Job: carry the torque of a gearmotor's shaft to a crank in a robot's elbow drive, and carry one side of the upper arm on a bearing. z counts along the shaft from the crank's face toward the motor; angles count from the key.

- Shaft: 14 mm, with a key 5 mm wide and 2 mm proud, from z 0.5 to 25.5.
- Crank at z 0: four M4 clearance holes at 45° and every 90°, two 4 mm dowel sockets 4.5 mm deep at 90° and 270°, all at radius 19 mm.
- Bearing: 25 mm bore, from z 17 to 24. It must float. A spacer on the shaft stops the hub at z 23.5.
- Elbow stop: an 8 x 12 mm steel pin at radius 28 mm, 110° from the key, runs in a groove 4 mm deep whose mouth is at z 16.5.
- A moving rod comes within 25 mm of the axis, and within 24 at the elbow's hard stop, but not on the pin's side, where there is room to 45 mm.
- Torque: 25 N m rated, 36 stalled; with a load it acts mostly one way, from the arm's weight.
- 300 a year.

The key ends just inside the hub, so it can't drive the crank. Two dowels do that: at 36 N m each takes 36 / (2 x 0.019) = 950 N, or 30 MPa on a seat 8 mm deep. The four M4 screws only clamp.

On the key, 36 N m at 7 mm radius is 5.1 kN over 2 x 20 mm, about 130 MPa. 6061 with a yield of 276 stands that, so I don't need steel. Journal, faces and the 14.02 mm bore are turned in one chucking, which keeps the bearing true to the shaft, and the keyway is broached.

The body is 46 mm across, which leaves 2 mm to the rod, or 1 mm at the hard stop, and 16 mm long. Its 24.98 mm journal lets the bearing slide. An ear of 8 mm radius reaches out to the stop pin, milled after turning and blended with 7 mm fillets. The pin sits 8 mm deep and stands out 4 mm, clear of the groove's floor. An M5 set screw bears on the key.

CAD program (CadQuery, mm):

```python
"""Crank hub. Drives the crank through two dowels, and carries the elbow's stop pin in its ear. The idler bearing floats on its journal."""

import cadquery as cq

LEAD = 0.4  # lead-in chamfers
EDGE = 0.5  # chamfer round the body and its ear
SLIP, PRESS = 0.02, 0.02  # play of a pilot; grip of a bored seat or reamed dowel hole
GAP = 0.5  # from the body to the groove's mouth; the journal is longer by this much
DOWEL_D = 4
DOWEL_DEPTH = 8
STOP_D = 8  # dowels that are end stops
IDLER_BEARING = (25, 37, 7, 28.8)  # F6805-2RS
STOP_BOSS_R = 8
ELBOW_STOP_R = 28
ELBOW_STOP_ANGLE = -20
ELBOW_STOP_DEPTH = 8
EAR_FILLET = 7
SHAFT_D = 14
KEY_W = 5
KEYWAY_TO = 9.3
HUB_D, HUB_L, HUB_BOLT_R, HUB_BORE = 46, 16, 19, SHAFT_D + SLIP
JOURNAL_D, JOURNAL_L = IDLER_BEARING[0], IDLER_BEARING[2]


def seat(wp, d, depth=None):
    """A bore down from the workplane, with its lead-in."""
    return wp.cskHole(d, d + 2 * LEAD, 90, depth)


def eared_hub():
    """The ear lies behind the crank"""
    ear = (
        cq.Workplane("XY")
        .center(ELBOW_STOP_R / 2, 0)
        .slot2D(ELBOW_STOP_R + 2 * STOP_BOSS_R, 2 * STOP_BOSS_R)
        .extrude(HUB_L)
    )
    body = (
        cq.Workplane("XY")
        .circle(HUB_D / 2)
        .extrude(HUB_L)
        .union(ear)
        .edges("|Z").edges("<X").fillet(EAR_FILLET)
        .faces("|Z").edges().chamfer(EDGE)
    )
    stop = body.faces(">Z").workplane(origin=(ELBOW_STOP_R, 0, 0))
    body = seat(stop, STOP_D - PRESS, ELBOW_STOP_DEPTH)
    return body.rotate((0, 0, 0), (0, 0, 1), 90 - ELBOW_STOP_ANGLE)


# The journal
hub = (
    eared_hub()
    .faces(">Z").workplane(origin=(0, 0, 0))
    .circle((JOURNAL_D - SLIP) / 2)
    .extrude(JOURNAL_L + GAP)
)

# Bored and keyed for a reducer's 14 mm shaft
hub = seat(hub.faces("<Z").workplane(origin=(0, 0, 0)), HUB_BORE)
hub = hub.faces(">Z").edges().chamfer(LEAD)
keyway = (
    cq.Workplane("XY")
    .center(KEYWAY_TO / 2, 0)
    .rect(KEYWAY_TO, KEY_W)
    .extrude(HUB_L + JOURNAL_L + GAP)
)
hub = hub.cut(keyway)

# Bolt holes, and the set screw's hole over the key
hub = hub.faces("<Z").workplane(origin=(0, 0, 0)).polarArray(HUB_BOLT_R, 45, 360, 4).hole(4)
set_screw = (
    cq.Workplane("YZ", origin=(HUB_D / 2, 0, HUB_L / 2))
    .circle(5 / 2)
    .extrude(-(HUB_D - SHAFT_D) / 2)
)
hub = hub.cut(set_screw)

# Crank dowels
dowels = hub.faces("<Z").workplane(origin=(0, 0, 0)).polarArray(HUB_BOLT_R, 90, 360, 2)
result = seat(dowels, DOWEL_D - PRESS, DOWEL_DEPTH)
```
